- Centre of a ½ inch ball valve, clamped between two pipe ends; 5,000 a year. Sizes run from the ball's centre, pipe horizontal.
- Ball: 28 mm, turning about the vertical axis.
- Seats: 31 mm outside, front faces 10.2 mm out.
- Ends: joint faces 14.4 mm out when tight. Each has a 1 mm ring spigot, 34.9 mm outside, that squeezes a 31 × 1.5 O-ring round the seat. Four M8 bolts on a 35 mm square pull them together.
- Stem, fitted from inside: 12 mm, with an 18 mm collar and a thrust washer whose top is at 17.2 mm; its O-ring runs in a 12.2 mm bore at 19.6 mm.
- Packing: 16 mm outside, from 21.4 mm up. Above it are 20 mm disc springs and an M22 × 1 nut.
- Actuator: face at 41.5 mm, M5 on a 36 mm circle at 45 degrees.
- 63 bar water, oil or gas.

The shape joins a barrel, a neck and a square pad, so I investment cast it in 316 stainless and machine the working faces from 0.5 mm of stock.

The 29 mm cavity clears the ball by 0.5 mm all round. The barrel is 36 mm outside. At the ends the 35 mm seal bores would almost break through it, so collars of 38.5 mm leave 1.75 mm there: 6.3 × 17.5/1.75 = 63 MPa, against about 205 MPa yield. Each seal groove is 1.15 mm deep beyond the spigot and squeezes the 1.5 mm cord by 23%.

Between thrust washer and packing stands a 4.2 mm ledge. It stops the stem's collar from below and carries the packing from above. A 30 degree lead-in below it admits the stem's O-ring.

The neck is 26 mm, leaving 2 mm outside the M22 thread. Two 4.5 mm lugs guide the upper tie bolts; the lower bolts pass clear beneath the barrel. The framed side panels are left blank.

The model, in FreeCAD:

```python
"""Valve body."""

import math
import FreeCAD as App
import Part
from FreeCAD import Vector

THREADS = {"M22x1": (22, 1, 21)}  # major, pitch, tap drill
FACE_DEEP = 1.15
BODY_L, BARREL_D, COLLAR_D, COLLAR_L, NECK_D = 28.8, 36, 38.5, 3.5, 26
BOLT_PITCH, BOLT_HOLE, LUG_R, GUIDE_LUG_T = 35, 8.5, 7, 4.5
PANEL_L, PANEL_H, PANEL_OUT = 16, 14, 19  # the panels are left blank
PAD_W, PAD_T, PAD_TOP, PAD_PCD, M5_HOLE = 42, 5, 41.5, 36, 5.5  # ISO 5211 F03
CAVITY_D = 29
SEAT_D, SEAT_FRONT, SEAL_D, SPIGOT_L = 31, 10.2, 35, 1  # seats and seals stay in the body, which comes out when each end is eased back by its spigot
SEAL_SINK = SPIGOT_L + FACE_DEEP
STEM_BORE = 12.2
LAND_Z = 17.2
PACKING_Z = 21.4
RECESS_Z = 25.2
NECK_THREAD_Z = 34
WASHER_SEAT_D = 18.4
PACKING_D = 16
RECESS_D = 22.5
LEAD_IN = 0.9
BOLTS = [(y * BOLT_PITCH / 2, BOLT_PITCH / 2) for y in (-1, 1)]

ORIGIN = Vector(0, 0, 0)
X, Y, Z = Vector(1, 0, 0), Vector(0, 1, 0), Vector(0, 0, 1)


def slope(angle):
    return math.tan(math.radians(angle))


def polygon_face(points):
    return Part.Face(Part.makePolygon(points + points[:1]))


def centred_box(length, width, height):
    return Part.makeBox(length, width, height, Vector(-length / 2, -width / 2, -height / 2))


def round_edges(box, axis, radius):
    edges = [e for e in box.Edges if abs(e.tangentAt(e.FirstParameter).dot(axis)) > 0.99]
    return box.makeFillet(radius, edges)


def cylinder_along_x(radius, length, y=0, z=0):
    return Part.makeCylinder(radius, length, Vector(-length / 2, y, z), X)


barrel = cylinder_along_x(BARREL_D / 2, BODY_L)

collar_x = BODY_L / 2 - COLLAR_L
collar = polygon_face([
    Vector(collar_x - 1.5, 0, 0),
    Vector(collar_x - 1.5, BARREL_D / 2 - 0.1, 0),
    Vector(collar_x, COLLAR_D / 2, 0),
    Vector(BODY_L / 2, COLLAR_D / 2, 0),
    Vector(BODY_L / 2, 0, 0),
]).revolve(ORIGIN, X, 360)

# lugs that guide the upper tie bolts
web_profile = [
    (-BOLT_PITCH / 2 - 4, 13), (-BARREL_D / 2 + 2, 5), (BARREL_D / 2 - 2, 5), (BOLT_PITCH / 2 + 4, 13),
    (BOLT_PITCH / 2 + 2, BOLT_PITCH / 2 + 6.5), (0, 31), (-BOLT_PITCH / 2 - 2, BOLT_PITCH / 2 + 6.5),
]
web = polygon_face([Vector(-GUIDE_LUG_T / 2, y, z) for y, z in web_profile]).extrude(X * GUIDE_LUG_T)
lugs = [cylinder_along_x(LUG_R, GUIDE_LUG_T, y, z) for y, z in BOLTS]
bolt_holes = [cylinder_along_x(BOLT_HOLE / 2, 2 * GUIDE_LUG_T, y, z) for y, z in BOLTS]

neck = Part.makeCylinder(NECK_D / 2, PAD_TOP)

pad = Part.makeBox(PAD_W, PAD_W, PAD_T, Vector(-PAD_W / 2, -PAD_W / 2, PAD_TOP - PAD_T))
pad = round_edges(pad, Z, 4)
for angle in (45, 135, 225, 315):
    a = math.radians(angle)
    centre = Vector(PAD_PCD / 2 * math.cos(a), PAD_PCD / 2 * math.sin(a), PAD_TOP - PAD_T)
    pad = pad.cut(Part.makeCylinder(M5_HOLE / 2, PAD_T, centre))

# framed panels
panel_recess = round_edges(centred_box(PANEL_L - 2.5, 1, PANEL_H - 2.5), Y, 0.8)
panels = round_edges(centred_box(PANEL_L, 2 * PANEL_OUT, PANEL_H), Y, 1)
for y in (PANEL_OUT, -PANEL_OUT):
    panels = panels.cut(panel_recess.translated(Vector(0, y, 0)))

# cavity, with the seat and seal bores at both ends
end_profile = [
    (SEAT_FRONT, CAVITY_D / 2),
    (SEAT_FRONT, SEAT_D / 2),
    (BODY_L / 2 - SEAL_SINK, SEAT_D / 2),
    (BODY_L / 2 - SEAL_SINK, SEAL_D / 2),
    (BODY_L / 2, SEAL_D / 2),
    (BODY_L / 2, 0),
]
cavity_profile = end_profile + [(-x, r) for x, r in reversed(end_profile)]
cavity = polygon_face([Vector(x, r, 0) for x, r in cavity_profile]).revolve(ORIGIN, X, 360)

neck_major, _, neck_drill = THREADS["M22x1"]
stem_profile = [
    (0, 0),
    (WASHER_SEAT_D / 2, 0),
    (WASHER_SEAT_D / 2, LAND_Z),  # seat of the stem's thrust washer
    (STEM_BORE / 2 + LEAD_IN * slope(30), LAND_Z),  # lets an O-ring into the bore
    (STEM_BORE / 2, LAND_Z + LEAD_IN),
    (STEM_BORE / 2, PACKING_Z),
    (PACKING_D / 2, PACKING_Z),
    (PACKING_D / 2, RECESS_Z),
    (neck_drill / 2, RECESS_Z),
    (neck_drill / 2, RECESS_Z + 1.6),
    (neck_major / 2, RECESS_Z + 1.6),
    (neck_major / 2, NECK_THREAD_Z),
    (RECESS_D / 2, NECK_THREAD_Z),
    (RECESS_D / 2, PAD_TOP),
    (0, PAD_TOP),
]
stem_bore = polygon_face([Vector(r, 0, z) for r, z in stem_profile]).revolve(ORIGIN, Z, 360)

body = barrel.multiFuse([collar, collar.mirror(ORIGIN, X), web, *lugs, neck, pad, panels])
for tool in [cavity, *bolt_holes, stem_bore]:
    body = body.cut(tool)

result = body.removeSplitter()
Part.show(result)
```
